Two water tanks in a cleaning robot each have an opening of 270 × 100 mm with 40 mm corners. A tray seals to the tank round it, and a removable cover seals to the tray, so each robot has four such joints and 12,000 seals are needed a year. Stops hold every joint 5 mm apart. The nearest stops stand on the opening's long axis, and their inner edges are 144 mm from its middle. One tank works under 18 kPa of vacuum; both see water and detergent. The covers come off daily, and the seal has to stay on its part when they do.

With a fixed gap of 5 mm, I choose the seal's free height for the squeeze: 8 mm gives 3 mm, or 37 percent, which takes up the unevenness of moulded faces without heavy clamping.

Closed-cell foam is soft enough for that and does not soak up water. With an adhesive face it stays on its cover or tray when the joint is opened.

The ring follows the opening exactly inside and is 8 mm wide all round. That brings its ends to 143 mm from the middle, 1 mm short of the stops, so this width is about the most that fits. The outer corners have 48 mm radius, which keeps the width even.

At 12,000 a year a steel-rule die cuts it from sheet in one stroke, and the same ring serves all four joints.

The part in build123d (millimetres):

```python
"""Tank gasket."""

import math
from build123d import *

HATCH = (270, 100)
HATCH_R = 40
GASKET_W = 8
GASKET_T = 8


def cos(a):
    return math.cos(math.radians(a))


def tan(a):
    return math.tan(math.radians(a))


def oblong(length, width, radius=None, at=(0, 0)):
    """Corners of a rounded rectangle; without a radius, of a slot."""
    r = width / 2 if radius is None else radius
    return [(at[0] + i * length / 2, at[1] + j * width / 2, r) for i, j in ((1, -1), (1, 1), (-1, 1), (-1, -1))]


def corners(points):
    """Each corner (x, y, radius) of a closed outline as place, way in, way out and radius."""
    spots = [Vector(*p[:2]) for p in points]
    for k, (p, here) in enumerate(zip(points, spots)):
        yield here, (here - spots[k - 1]).normalized(), (spots[(k + 1) % len(spots)] - here).normalized(), sum(p[2:])


def grown(points, by):
    """The outline moved outward."""
    hand = math.copysign(1, sum(a[0] * b[1] - a[1] * b[0] for a, b in zip(points, points[1:] + points[:1])))
    out = []
    for here, a, b, r in corners(points):
        mitre = Vector(a.Y + b.Y, -a.X - b.X) * (hand * by / (1 + a.dot(b)))
        out.append((here.X + mitre.X, here.Y + mitre.Y, max(r + by * hand * math.copysign(1, a.cross(b).Z), 0.5) if r else 0))
    return out


def strokes(points):
    """The lines and corner arcs of an outline, in order."""
    turns, edges = [], []
    for here, a, b, r in corners(points):
        half = a.get_angle(b) / 2
        turns.append((here - a * r * tan(half), here + (b - a).normalized() * (r / cos(half) - r) if r else None, here + b * r * tan(half)))
    for (start, crown, end), (ahead, _, _) in zip(turns, turns[1:] + turns[:1]):
        if crown is not None:
            edges.append(Edge.make_three_point_arc(start, crown, end))
        if (ahead - end).length > 1e-4:
            edges.append(Edge.make_line(end, ahead))
    return edges


def outline(points):
    return Face(Wire(strokes(points)))


with BuildPart() as part:
    with BuildSketch():
        add(outline(grown(oblong(*HATCH, HATCH_R), GASKET_W)))
        RectangleRounded(*HATCH, HATCH_R, mode=Mode.SUBTRACT)
    extrude(amount=GASKET_T)

result = part.part
```
